On the front face of a tool changer arm, a lock pin and its spring need a closed cover that also ends the pin's stroke. All heights are above that face, on the pin's axis.

- The pin's barrel is 17.96 mm across, with a 1 mm chamfer at its end. The end moves from 0.5 to 17.5 mm and must stop there.
- The spring is 15 mm outside and 51.5 mm long when fitted on the barrel's end. It pushes with up to 50 N.
- The arm offers two M5 holes, 34.5 mm apart across the axis and tapped 13 mm deep.
- The shaft clamp is 55.2 mm away. Its collar has a 29.5 mm radius up to a height of 18 mm, and above that its flange has a 37 mm radius.
- Height is limited to 66 mm.
- Coolant and chips must stay out.
- Quantity: 400 a year.

One turned brass piece covers the pin, guides its spring and stops its stroke. C360 cuts freely and stands up to coolant.

The spring sets the depth: 0.5 + 51.5 = 52 mm. A 3 mm floor makes the housing 55 mm tall, and leaving the end closed keeps coolant out there; the foot has no gasket, so its joint is to be tested.

The bore has two diameters. The lower one, 19 mm, gives the barrel 0.5 mm of room all round, so small errors in the screw holes do not make it rub. The upper one, 15.5 mm, holds the spring upright. A 45° cone joins them, starting 16 mm up. It leads the spring in, and the barrel's chamfer lands on it when the pin's end reaches 17.5 mm.

The tube is 25 mm across, 5.7 mm clear of the clamp's flange. The 44 mm foot is 9 mm thick, so with M5 screw heads it stays 4 mm below that flange. The heads clear the tube by 0.5 mm.

The model, in CadQuery:

```python
"""Spring housing."""

import cadquery as cq

PLAY = 0.04  # taken off whatever slides in a bush, a reamed bore or a finished slot
CLEAR = {4: 4.5, 5: 5.5, 6: 6.6, 8: 9}
BODY_T = 37
FACE = BODY_T / 2
PIN_CHAMFER = 1
BARREL_D = 18
BARREL_L = 28
BARREL_SEAT = -9
PIN_STROKE = 17  # takes the pin's end from 0.5 to 17.5 above the arm's face
CAP_D, CAP_H, CAP_FLANGE_D, CAP_FLANGE_T, CAP_CHAMFER = 25, 55, 44, 9, 0.5
CAP_BORE, CAP_POCKET, CAP_DEPTH = 19, 15.5, 52  # the barrel clears the bore wherever the screws leave the flange
CAP_STOP = BARREL_SEAT + BARREL_L - PIN_CHAMFER + PIN_STROKE - FACE - (CAP_BORE - BARREL_D + PLAY) / 2
CAP_CONE = (CAP_BORE - CAP_POCKET) / 2
CAP_M = 5
CAP_PCD = 34.5


def section(points, plane="XZ"):
    """The half section of a turned piece."""
    return cq.Workplane(plane).polyline(points).close()


bore = section([(0, 0), (CAP_BORE / 2, 0), (CAP_BORE / 2, CAP_STOP), (CAP_POCKET / 2, CAP_STOP + CAP_CONE), (CAP_POCKET / 2, CAP_DEPTH),
                (0, CAP_DEPTH)]).revolve(360, (0, 0, 0), (0, 1, 0))

housing = (
    cq.Workplane("XY")
    .circle(CAP_FLANGE_D / 2)
    .extrude(CAP_FLANGE_T)
    .faces(">Z")
    .chamfer(CAP_CHAMFER)
    .faces(">Z")
    .workplane()
    .circle(CAP_D / 2)
    .extrude(CAP_H - CAP_FLANGE_T)
    .faces(">Z")
    .chamfer(CAP_CHAMFER)
    .cut(bore)
    .faces("<Z")
    .workplane(origin=(0, 0, 0))
    .polarArray(CAP_PCD / 2, 0, 360, 2)
    .hole(CLEAR[CAP_M])
)

result = housing
```
